A gloved hand must lock and release a folding drone arm with this one ring, 600 of which are needed each year. Distances run outward along the arm from the fold pin's plane: the inboard half has an M42 x 1.5 male thread from -26 to -15 mm, both halves are 40 mm in diameter from there to 21 mm, and the outboard half then drops by a 45° cone to a 36 mm sleeve. Locked, the ring holds the two end faces together against 30 N m of bending and stays inboard of a sprung button whose near edge is at 29.7 mm; released, it slides outward, must not pass 79 mm, has to uncover everything inboard of 20 mm, and shouldn't rattle on the sleeve.

One turned ring in 6061-T6 does the work of thread, wedge and grip. It runs from -24 to 29 mm, so its end stands 0.7 mm from the button and it can back off by only half a turn. Slid out by 50 mm, its inner end is at 26 mm and the fold is free.

The thread is 8 mm long, which is about five turns. Its 45° cone pulls the outboard half in. Thread, bore and cone are cut in one chucking so that the pull is square. The thinnest wall, 2.3 mm where the thread ends, gives a section modulus of 3,440 mm³, so 30 N m makes only 9 MPa.

For gloves the outside is 52 mm with ten flutes 2 mm deep. A groove of 38.5 mm holds a 1.5 mm O-ring, squeezed by 0.25 mm on the sleeve, whose drag stops the rattle.

The model, in FreeCAD:

```python
"""Lock collar."""

import FreeCAD as App
import Part
from FreeCAD import Vector

Z = Vector(0, 0, 1)

HINGE_D = 40
RELIEF = 15
LOCK_D = 42
LOCK_TO = -RELIEF
LOCK_SHOULDER = 21
COLLAR_D, COLLAR_END_D, COLLAR_FROM, COLLAR_TO = 52, 47, -24, 29
COLLAR_BORE, COLLAR_NECK, COLLAR_THREAD, COLLAR_RELIEF = 40.1, 36.2, (COLLAR_FROM, LOCK_TO - 1), 2.5
FLUTES, FLUTE_D, FLUTE_DEPTH = 10, 13, 2
DRAG_Z = 26.8
DRAG_GROOVE_D = 38.5
DRAG_GROOVE_W = 2
COLLAR_OUTSIDE = [(COLLAR_END_D / 2 - 0.5, COLLAR_FROM), (COLLAR_END_D / 2, COLLAR_FROM + 0.5), (COLLAR_END_D / 2, COLLAR_FROM + 8), (COLLAR_D / 2, COLLAR_FROM + 11), (COLLAR_D / 2, COLLAR_TO - 6), (COLLAR_END_D / 2, COLLAR_TO - 3), (COLLAR_END_D / 2, COLLAR_TO - 1), (COLLAR_END_D / 2 - 1, COLLAR_TO)]
COLLAR_INSIDE = [(LOCK_D / 2, COLLAR_FROM), (LOCK_D / 2, COLLAR_THREAD[1]), (LOCK_D / 2 + 0.2, COLLAR_THREAD[1]), (LOCK_D / 2 + 0.2, COLLAR_THREAD[1] + COLLAR_RELIEF), (COLLAR_BORE / 2, COLLAR_THREAD[1] + COLLAR_RELIEF),
                 *((d / 2, LOCK_SHOULDER + (HINGE_D - d) / 2) for d in (COLLAR_BORE, COLLAR_NECK)), (COLLAR_NECK / 2, COLLAR_TO)]


def rod(at, along, d, length):
    return Part.makeCylinder(d / 2, length, at, along)


def turn(outside, inside):
    """Revolves the section between two lists of (radius, z) about z."""
    points = [Vector(r, 0, z) for r, z in outside + inside[::-1]]
    section = Part.Face(Part.makePolygon(points + points[:1]))
    return section.revolve(Vector(0, 0, 0), Z, 360)


collar = turn(COLLAR_OUTSIDE, COLLAR_INSIDE)
collar = collar.cut(rod(Vector(0, 0, DRAG_Z - DRAG_GROOVE_W / 2), Z, DRAG_GROOVE_D, DRAG_GROOVE_W))

flute = rod(Vector(COLLAR_D / 2 - FLUTE_DEPTH + FLUTE_D / 2, 0, COLLAR_FROM), Z, FLUTE_D, COLLAR_TO - COLLAR_FROM)
collar = collar.cut([flute.rotated(Vector(0, 0, 0), Z, 360 * k / FLUTES) for k in range(FLUTES)])

result = collar.removeSplitter()
Part.show(result)
```
